Spilt water in a refrigerator door's cup recess has to be caught and carried to the sink. Datum: middle of the floor's front edge; depth runs inward, height up from the floor, mm.
- Floor: half-width 98 at the front, 91.4 at depth 13, 85 at depth 57; that bend is rounded to 50 radius. It rises 2° inward, and meets the sides and the back wall in a 2 radius.
- Back wall: depth 57.5 at the floor, leaning back 12°, 2.5 thick. Two slots, 12 wide, at x ±50, from height 9.8 to 15.
- A ledge overhangs the rear, at height 16, out to depth 50.
- Nozzle drips land at depth 6 to 14; run-off comes from the ledge.
- Hold 30 ml or more, and a full glass on top.
- Stay put when the door slams, yet come out by hand without tools.
- Visible, wiped often.
- 100,000 a year.

An open dish with long ribs does all of this, so I mould it in ABS with 2 mm walls and paint it to match a visible recess.

It is 12 mm high, which leaves room under the ledge for the lift that frees it. The front edge is lower, 6.5 mm, and bevels up to the full height over 12 mm. The basin begins 2 mm behind that edge, so drips from the nozzle fall straight in. Up to the front wall it holds about 172 x 54 x 4.5 mm less the ribs, or 38 ml; the 4.5 mm allows for the sloping floor.

Thirteen ribs, 1.4 mm thick and 12 mm apart, carry the glass level with the rim. They are 46 mm long and start at depth 6.5: the ledge keeps the centre of a glass 70 mm across at depth 15, and the sloping floor leans its weight about 2 mm further out, to 13. Ribs 34 mm long, from depth 18.5, would start over 5 mm behind that weight, and the glass would tip forward off them. Only the middle one is that short, clear of the drips from the nozzle above it; its neighbours carry the front of the glass.

Two hooks, 10 mm wide, pass through the slots and drop 2.4 mm behind the back wall. A slamming door can't pull them forward; a hand tips the rear up by that much and draws the tray out.

The part in build123d (millimetres):

```python
"""Drip tray. Its origin lies 0.5 mm inward of the brief's datum; y runs inward along the sloping floor, and z up, square to it."""

from functools import cache
from math import radians, tan
from build123d import *

THIN = 2
DRAFT = 1
ROOT_R = 0.6
WIDTH = 280
OPEN_W = 196
SIDE_FLARE, KNEE_Z, KNEE_R, SIDE_DRAFT, END_DRAFT = 27, -13, 50, 8, 2
TRAY_FRONT, TRAY_NOSE, TRAY_H, TRAY_L, TRAY_SET, TRAY_GAP = 6.5, 12, 12, 57.7, 0.5, 0.4
HOOK_X = (-50, 50)
HOOK_W = 10
HOOK_Y = 62.5
HOOK_DROP = 2.4
TRAY_RIBS, TRAY_PITCH, TRAY_RIB_L, RIB = 13, 12, 46, 1.4
TRAY_RIB_END, MID_RIB_L = 52, 34  # the middle rib stays clear of the water nozzle's drips


def slope(angle):
    return tan(radians(angle))


def side_x(z):
    """Half the width of the recess at z, which here is minus the depth."""
    return OPEN_W / 2 + max(z, KNEE_Z) * slope(SIDE_FLARE) + min(z - KNEE_Z, 0) * slope(SIDE_DRAFT)


@cache
def tray_body(inset):
    with BuildPart() as body:
        with BuildSketch(Plane.XY.offset(TRAY_H)) as plan:
            Polygon(*[(s * (side_x(-y - TRAY_SET) - TRAY_GAP), y) for s in (1, -1) for y in (0, -KNEE_Z - TRAY_SET, TRAY_L)[::s]], align=None)
            offset(amount=-inset, kind=Kind.INTERSECTION)
            fillet(plan.vertices().group_by(Axis.Y)[1], KNEE_R + inset)
            fillet(plan.vertices().group_by(Axis.Y)[-1], 6 - inset)
            fillet(plan.vertices().group_by(Axis.Y)[0], 2.8 - inset)
        extrude(amount=inset - TRAY_H, taper=END_DRAFT)
        fillet(body.faces().sort_by(Axis.Z)[0].edges(), 2.5 - inset)
    return body.part


def tray_top(y):
    """The height of the bevel that rises from the tray's front edge."""
    return TRAY_FRONT + (TRAY_H - TRAY_FRONT) * y / TRAY_NOSE


root = TRAY_L - HOOK_Y - 1.5
with BuildPart() as tray:
    add(tray_body(0))
    with BuildSketch(Plane.YZ):
        Polygon((-1, tray_top(-1)), (TRAY_NOSE, TRAY_H), (-1, TRAY_H), align=None)
    extrude(amount=WIDTH, both=True, mode=Mode.SUBTRACT)
    bevel, rim = tray.faces().sort_by(Axis.Z)[-2:]
    fillet(set(bevel.edges()) ^ set(rim.edges()), 1)
    add(tray_body(THIN), mode=Mode.SUBTRACT)  # the basin reaches forward under the water nozzle
    with BuildSketch(Plane.XY.offset(THIN)):  # ribs for the cup to stand on, level with the rim
        for k in range(TRAY_RIBS):
            length = MID_RIB_L if k == TRAY_RIBS // 2 else TRAY_RIB_L
            with Locations((TRAY_PITCH * (k - TRAY_RIBS // 2), TRAY_RIB_END - length / 2)):
                SlotOverall(length, RIB, rotation=90)
    extrude(amount=TRAY_H - THIN, taper=DRAFT)
    fillet(tray.edges(Select.LAST).group_by(Axis.Z)[0], ROOT_R)
    for x in HOOK_X:
        with BuildSketch(Plane.YZ.offset(x)):
            with Locations((HOOK_Y, TRAY_H - THIN)):
                Polygon((root, 0), (0, 0), (0.1, -HOOK_DROP), (1, -HOOK_DROP), (4, 1), (4, THIN), (root, THIN), align=None)
        extrude(amount=HOOK_W / 2, both=True)

result = tray.part
```
